Inside a welding robot's base, cables run along the arm's turning axis and twist beyond a fixed hold. Design what carries that hold from the connector panel.

Datum: turning axis at x = 0, y = 0, running along z. The panel's inner face is at x = −152. Two M4 screws come through it at y = 36 and 53, z = 0, and reach 4 mm inside.

Two cable clips, 12 mm wide along z, sit on a face at y = 9 and open toward −y. One holds a 15 mm bundle at x = 0: M4 screw at x = −15.5, loop reaching x = 9. The other holds a 10 mm lead at x = −48, with its M4 screw at x = −61.

Sockets stand 8 mm in from the panel and leave only z = −14.7 to 11.7 free around the screws. Allow a 30 N tug at the bundle in any direction. Dry air; 3,000 a year.

Two faces at right angles, one on the panel and one along the clips, call for an L bent once from strip. I laser-cut it from 4 mm DC01 and zinc-plate it.

The thickness gives all four M4 screws 4 mm of thread, more than five turns, so no nuts are needed behind the panel. The strip is 20 mm wide: it covers the 12 mm clips and passes between the sockets with 1.7 mm to spare on the tighter side.

The long leg runs to x = 12, just past the clip's loop. The foot is 48 mm long and takes both panel screws clear of the bend, which has a 4 mm inside radius.

A sideways tug is the worst: 30 N × 150 mm = 4,500 N mm. At a screw hole in the foot, 16 mm of width is left, with a modulus of 16 × 4²/6 = 43 mm³. That gives 105 MPa, below the 140 MPa at which the softest DC01 yields.

The model, in FreeCAD:

```python
"""Cable bracket. x and y are the brief's; its z = 0, the height of the screws, is z = 84 here."""

import math
import FreeCAD as App
import Part
from FreeCAD import Vector

CLIP_BAND = 1.5
CLIP_REACH = 8

PANEL_OUT = 152
PANEL_MIDDLE = 84
TRUNK = 15
WELD_LEAD = 10
CABLE_BRACKET_WIDE = 20
CABLE_BRACKET_THICK = 4
CABLE_BRACKET_FOOT = 48
CABLE_BRACKET_REACH = 12
SCREW_SIZE = 4


def tapped(points, direction, through):
    """The tapped holes for a set of screws, through that thickness."""
    return [Part.makeCylinder(SCREW_SIZE / 2, through, p, direction) for p in points]


t, y, x = CABLE_BRACKET_THICK, TRUNK / 2 + CLIP_BAND, -PANEL_OUT
bottom = PANEL_MIDDLE - CABLE_BRACKET_WIDE / 2

# both rounds of the bend have the same centre
centre = Vector(x + 2 * t, y + 2 * t, bottom)
diagonal = Vector(-math.sqrt(0.5), -math.sqrt(0.5), 0)

p1 = Vector(CABLE_BRACKET_REACH, y, bottom)
p2 = Vector(CABLE_BRACKET_REACH, y + t, bottom)
p3 = centre + Vector(0, -t, 0)
p4 = centre + Vector(-t, 0, 0)
p5 = Vector(x + t, y + CABLE_BRACKET_FOOT, bottom)
p6 = Vector(x, y + CABLE_BRACKET_FOOT, bottom)
p7 = centre + Vector(-2 * t, 0, 0)
p8 = centre + Vector(0, -2 * t, 0)

section = Part.Wire([
    Part.LineSegment(p1, p2).toShape(),
    Part.LineSegment(p2, p3).toShape(),
    Part.Arc(p3, centre + diagonal * t, p4).toShape(),
    Part.LineSegment(p4, p5).toShape(),
    Part.LineSegment(p5, p6).toShape(),
    Part.LineSegment(p6, p7).toShape(),
    Part.Arc(p7, centre + diagonal * (2 * t), p8).toShape(),
    Part.LineSegment(p8, p1).toShape(),
])
bracket = Part.Face(section).extrude(Vector(0, 0, CABLE_BRACKET_WIDE))

CABLE_BRACKET_SCREWS = [Vector(x, 36, PANEL_MIDDLE), Vector(x, 53, PANEL_MIDDLE)]
CLIP_SCREWS = [
    Vector(-(TRUNK / 2 + CLIP_REACH), y, PANEL_MIDDLE),
    Vector(-48 - (WELD_LEAD / 2 + CLIP_REACH), y, PANEL_MIDDLE),
]
CABLE_BRACKET_CUTS = tapped(CABLE_BRACKET_SCREWS, Vector(1, 0, 0), t) + tapped(CLIP_SCREWS, Vector(0, 1, 0), t)

result = bracket.cut(CABLE_BRACKET_CUTS)
Part.show(result)
```
